One hand holds this ring still while the other tightens a drill chuck with about 3 N m. It slips over a 22.96 mm stem and turns with it. Measured from the stem's rear face, an M5 x 10 set screw stands in a pocket at 10.3 mm, its tip 10.3 mm from the axis. The chuck's turning shell begins at 16 mm and is 38.3 mm across there; the ring must cover that joint against chips without touching the shell. It must stay ahead of the stem's rear face, where a wedge goes in, and within the 50 mm that the machine's guard allows. Hands are oily, the shop is damp, and the chuck spins at up to 3,000 rpm, so nothing may stick out. Yearly need: 5,000.

Only a hand and one set screw load this ring, so plain C45 does, unhardened. It is turned, knurled and parted from bar, then faced, tapped and blackened against damp.

The diamond knurl is 42.3 mm over its tips and 13 mm long, enough for finger and thumb with oily hands, with 0.5 mm chamfers at both ends. The bore is 23 mm, an easy slip on the stem. At the front a recess, 39 mm across and 2.3 deep, forms a lip that reaches 1.8 mm over the shell with 0.35 mm of gap all round; 0.5 mm stays free ahead of the recess floor.

The tapped hole is 5.5 mm from the rear face, which puts that face 4.8 mm ahead of the stem's end. The 10 mm screw has almost 9 mm of thread in the ring and ends 0.85 mm below the knurl's tips, so nothing catches a hand.

CAD program (CadQuery, mm):

```python
"""Collar. z runs forward from its own rear face, which sits 4.8 mm ahead of the stem's."""

from math import cos, pi, sin
import cadquery as cq

EDGE, ROOT_R = 0.4, 0.5  # broken edges, and radii at shoulders
NECK_BORE_D = 23
KNURL_TEETH, KNURL_ROW, KNURL_DEPTH = 120, 1, 0.45
COLLAR_D = 42.3
COLLAR_L = 13
COLLAR_CHAMFER = 0.5
RECESS_D, RECESS_L = 39, 2.3
SET_SCREW_D = 5
SET_SCREW_Z = 5.5


def knurled_drum(d, length):
    """A drum of four-sided teeth, d over their tips, that runs a row past z = 0 and z = length."""
    rows = range(-1, round(length / KNURL_ROW) + 2)

    def node(i, row):
        """Tips and the crossings of the grooves alternate like the squares of a chessboard."""
        r, a = d / 2 - KNURL_DEPTH * ((i + row) % 2), i * pi / KNURL_TEETH
        return r * cos(a), r * sin(a), row * KNURL_ROW

    def facet(points):
        """A flat face with its corners at the points."""
        return cq.Face.makeFromWires(cq.Wire.makePolygon(points, close=True))

    column = [facet([node(row % 2, row), node(row % 2 + side, row), node(row % 2, row + along)])
              for row in rows for side in (1, -1) for along in (1, -1) if row + along in rows]
    turns = [cq.Location((0, 0, 0), (0, 0, 1), k * 360 / KNURL_TEETH) for k in range(KNURL_TEETH)]
    flanks = [flank.moved(turn) for turn in turns for flank in column]
    ends = [facet([node(i, row) for i in range(2 * KNURL_TEETH)]) for row in (rows[0], rows[-1])]
    return cq.Solid.makeSolid(cq.Shell.makeShell(flanks + ends))


floor, over = COLLAR_L - RECESS_L, COLLAR_D + 2 * EDGE  # the blank stands clear of the knurl's tips
bore_r, over_r, recess_r = NECK_BORE_D / 2, over / 2, RECESS_D / 2
rim = COLLAR_CHAMFER + EDGE

collar = (
    cq.Workplane("XZ")
    .moveTo(bore_r + EDGE, 0)
    .lineTo(over_r - rim, 0)
    .lineTo(over_r, rim)
    .lineTo(over_r, COLLAR_L - rim)
    .lineTo(over_r - rim, COLLAR_L)
    .lineTo(recess_r, COLLAR_L)
    .lineTo(recess_r, floor + ROOT_R)
    .tangentArcPoint((recess_r - ROOT_R, floor), relative=False)
    .lineTo(bore_r + EDGE, floor)
    .lineTo(bore_r, floor - EDGE)
    .lineTo(bore_r, EDGE)
    .close()
    .revolve(360, (0, 0, 0), (0, 1, 0))
)
set_screw = cq.Workplane("YZ", origin=(0, 0, SET_SCREW_Z)).circle(SET_SCREW_D / 2).extrude(COLLAR_D)

result = collar.cut(set_screw).intersect(cq.Workplane(obj=knurled_drum(COLLAR_D, COLLAR_L)))
```
